A drone's camera hangs between a pair of these, standing upright between two decks.
- The decks are 35 mm apart, within 0.05 mm, and are screwed together over standoffs.
- Each deck has a slot of 2.6 x 6.05 mm for it, one directly above the other. The lower deck is 3 mm thick, the upper 2.5 mm.
- A 5.5 mm standoff is centred 7 mm ahead of the slot's middle and partly in line with the plate.
- The camera has M2 side screws: one is the tilt axis, the other sits 5.5 mm behind it. It must tilt up by at least 45°.
- The plate mustn't rattle in flight.
- One design should serve left and right. Total: 2,000 a year, on a router that can't cut carbon fibre.

The slots take 2.5 mm sheet with 0.1 mm to spare. It is phenolic laminate, routed flat. Stock sheet can be nearly 0.2 mm over its nominal thickness, so each sheet is gauged before cutting and any over 2.55 mm is refused. With no face features, the same piece serves either side.

Tabs 6 mm long fill the slots and end flush with the outer faces of both decks. Their corners are chamfered 0.4 mm to find the slots. Behind them, the shoulders are 35.08 mm apart, a little more than the standoffs, so tightening the decks nips the plate and stops rattle. Both shoulders are cut in one lap to hold that size. A 3 mm round relief at each tab's root lets the shoulder seat fully.

The front edge lies 3 mm ahead of the slot's middle, which clears the standoff by 1.25 mm. The tilt hole is at mid-height. An arc slot of 5.5 mm radius lets the rear screw drop through 50°, which raises the lens. The plate narrows to 14.5 mm at the middle, leaving 2.9 mm behind the slot.

The model, in CadQuery:

```python
"""Camera plate. Drawn flat: x runs rearward from the tabs' middle, y up from the deck."""

import math

import cadquery as cq

MIDDLE_T = 3
STANDOFF_L = 35
TOP_T = 2.5
M2_CLEAR = 2.2
CAMERA_T = 2.5
TAB_L = 6
TAB_LEAD_IN = 0.4
CAMERA_NIP = 0.04  # each shoulder springs its deck by so much, so that the decks' screws clamp the camera plate
CAMERA_BACK, CAMERA_WAIST = 17, 11.5  # from the tabs' middle
CAMERA_HEEL, CAMERA_SLOPE = 3, 6
CAMERA_RELIEF_D = 3  # at the root of each tab
CAMERA_AXIS = 2  # tilt screw, behind the tabs' middle
CAMERA_ARC_R, CAMERA_TILT = 5.5, 50  # slot of the second screw


def polar(radius, angle):
    """A point about the tilt screw, angle in degrees."""
    a = math.radians(angle)
    return radius * math.cos(a), radius * math.sin(a)


half = STANDOFF_L / 2
tab = TAB_L / 2
bottom, top = -MIDDLE_T, STANDOFF_L + TOP_T
low, high = -CAMERA_NIP, STANDOFF_L + CAMERA_NIP  # shoulders
relief = CAMERA_RELIEF_D / 2

# corners (x, y, radius)
lower = [(CAMERA_BACK, low, 1), (CAMERA_BACK, CAMERA_HEEL, 2), (CAMERA_WAIST, CAMERA_HEEL + CAMERA_SLOPE, 4)]
upper = [(x, STANDOFF_L - y, r) for x, y, r in reversed(lower)]
corners = [*lower, *upper]

plate = (
    cq.Workplane("XY")
    .moveTo(-tab + TAB_LEAD_IN, bottom)
    .lineTo(tab - TAB_LEAD_IN, bottom)
    .lineTo(tab, bottom + TAB_LEAD_IN)
    .lineTo(tab, low)
    .threePointArc((tab + relief, low + relief), (tab + CAMERA_RELIEF_D, low))
    .polyline([c[:2] for c in corners], includeCurrent=True)
    .lineTo(tab + CAMERA_RELIEF_D, high)
    .threePointArc((tab + relief, high - relief), (tab, high))
    .lineTo(tab, top - TAB_LEAD_IN)
    .lineTo(tab - TAB_LEAD_IN, top)
    .lineTo(-tab + TAB_LEAD_IN, top)
    .lineTo(-tab, top - TAB_LEAD_IN)
    .lineTo(-tab, bottom + TAB_LEAD_IN)
    .close()
    .extrude(CAMERA_T)
)
for x, y, radius in corners:
    plate = plate.edges(cq.selectors.NearestToPointSelector((x, y, CAMERA_T / 2))).fillet(radius)

# tilt screw's hole and the round-ended slot about it
inner, outer = CAMERA_ARC_R - M2_CLEAR / 2, CAMERA_ARC_R + M2_CLEAR / 2
tip_r = math.hypot(CAMERA_ARC_R, M2_CLEAR / 2)
tip_angle = math.degrees(math.atan2(M2_CLEAR / 2, CAMERA_ARC_R))
screws = (
    cq.Workplane("XY", origin=(CAMERA_AXIS, half, 0))
    .circle(M2_CLEAR / 2)
    .moveTo(*polar(outer, -CAMERA_TILT))
    .threePointArc(polar(outer, -CAMERA_TILT / 2), polar(outer, 0))
    .threePointArc(polar(tip_r, tip_angle), polar(inner, 0))
    .threePointArc(polar(inner, -CAMERA_TILT / 2), polar(inner, -CAMERA_TILT))
    .threePointArc(polar(tip_r, -CAMERA_TILT - tip_angle), polar(outer, -CAMERA_TILT))
    .close()
    .extrude(CAMERA_T)
)

result = plate.cut(screws)
```
